Beside a moving inspection table, two light sensors and a flag need shielding from fingers and room light. The cover is what the operator sees first.

Datum: the motor bracket's top face, its outer edge, and the motor shaft's axis; "up" is up the slope.
- Bracket top: 8 mm wide, from 29 mm down to 29 up. The lowest 7 mm fall away by 1.5 mm. Two M3 threads, 4 mm in, 18 mm up and down.
- Upper sensor: ends 64 mm up and 28 in; its screw heads are 1.3 mm below the datum face.
- Lower sensor: ends 47.5 mm down, its top 16 mm below the face. The flag passes over it, 12 mm below the face, to 46 mm down.
- The table's edge runs 33 mm in and must stay open from above.
- A hand may lean anywhere on it with 50 N without pressing on a sensor.
- Removable for service. 25 a year.

The upper sensor lies just under the bracket's top, while the lower one sits deep and far forward. One sheet can follow both if it runs flat and then rolls downwards. I laser-cut it from 6061 and roll the nose to a 35 mm inside radius through 60 degrees. Anodising gives the finish.

It is 32.5 mm wide, 0.5 mm short of the table's edge. The flat reaches 68 mm up, past the upper sensor. The roll begins 22 mm down, where the bracket's top falls away. One corner of the nose is cut off at a slant.

Two 3.4 mm holes take the screws. The worst spot for a hand is the far upper corner, 46 mm from the bracket. Taking a strip 40 mm wide, 2 mm sheet gives way by roughly 1 mm there, and by about half as much over the sensor's screws, which lie 1.3 mm below. A 1 mm sheet would bend eight times as far and touch.

CAD program (CadQuery, mm):

```python
"""Cover. x runs in towards the table, y up the slope and z square to the bracket's top.

The brief's datum lies off the origin: the bracket's outer edge is at x = -41, the motor shaft's axis at y = 14 and the bracket's top face at z = 3.
"""

import math
import cadquery as cq

CLEAR = {2.5: 2.9, 3: 3.4, 4: 4.5, 6: 6.6}
SHAFT_U = 14
MOTOR_X = -41
BRACKET_T = 8
BRACKET_TOP = 3
COVER_W, COVER_T, COVER_TOP_U, COVER_ROLL_U, COVER_R, COVER_ROLL = 32.5, 2, 82, -8, 35, 60
COVER_STEP, COVER_STEP_R, COVER_CUT_L, COVER_CUT_W, COVER_CUT_R, COVER_SCREW = 4, 1, 16, 13, 8, 18
BRACKET_COVER_TAPS = [(MOTOR_X + BRACKET_T / 2, SHAFT_U + u) for u in (-COVER_SCREW, COVER_SCREW)]


def profile(corners):
    """A sketch through corners (x, y, radius)."""
    points = [corner[:2] for corner in corners]
    sketch = cq.Sketch().polygon(points + points[:1])
    for x, y, radius in corners:
        if radius:
            sketch = sketch.reset().vertices(cq.selectors.NearestToPointSelector((x, y, 0))).fillet(radius)
    return sketch.reset()


centre, middle_r = (COVER_ROLL_U, BRACKET_TOP - COVER_R), COVER_R + COVER_T / 2
cut_angle = COVER_ROLL - math.degrees(COVER_CUT_L / 2 / middle_r)
half = COVER_CUT_L / 2
corner = [(-1, -half - 1, 0), (COVER_W, -half - 1, 0), (COVER_W, -half, 0), (COVER_CUT_W, -half, COVER_CUT_R), (COVER_STEP, half, COVER_STEP_R), (-1, half, 0)]

cover = cq.Workplane("XY", origin=(MOTOR_X, COVER_ROLL_U, BRACKET_TOP)).box(
    COVER_W, COVER_TOP_U - COVER_ROLL_U, COVER_T, centered=False
)
roll = (
    cq.Workplane("XZ", origin=(MOTOR_X, COVER_ROLL_U, BRACKET_TOP))
    .rect(COVER_W, COVER_T, centered=False)
    .revolve(COVER_ROLL, (0, -COVER_R, 0), (1, -COVER_R, 0))
)
cover = cover.union(roll)

tangent = cq.Plane(cq.Location((MOTOR_X, *centre), (1, 0, 0), cut_angle) * cq.Location((0, 0, COVER_R)))
cover = cover.cut(cq.Workplane(tangent).placeSketch(profile(corner)).extrude(3 * COVER_T, both=True))

screws = (
    cq.Workplane("XY", origin=(0, 0, BRACKET_TOP))
    .pushPoints(BRACKET_COVER_TAPS)
    .circle(CLEAR[3] / 2)
    .extrude(COVER_T)
)
result = cover.cut(screws)
```
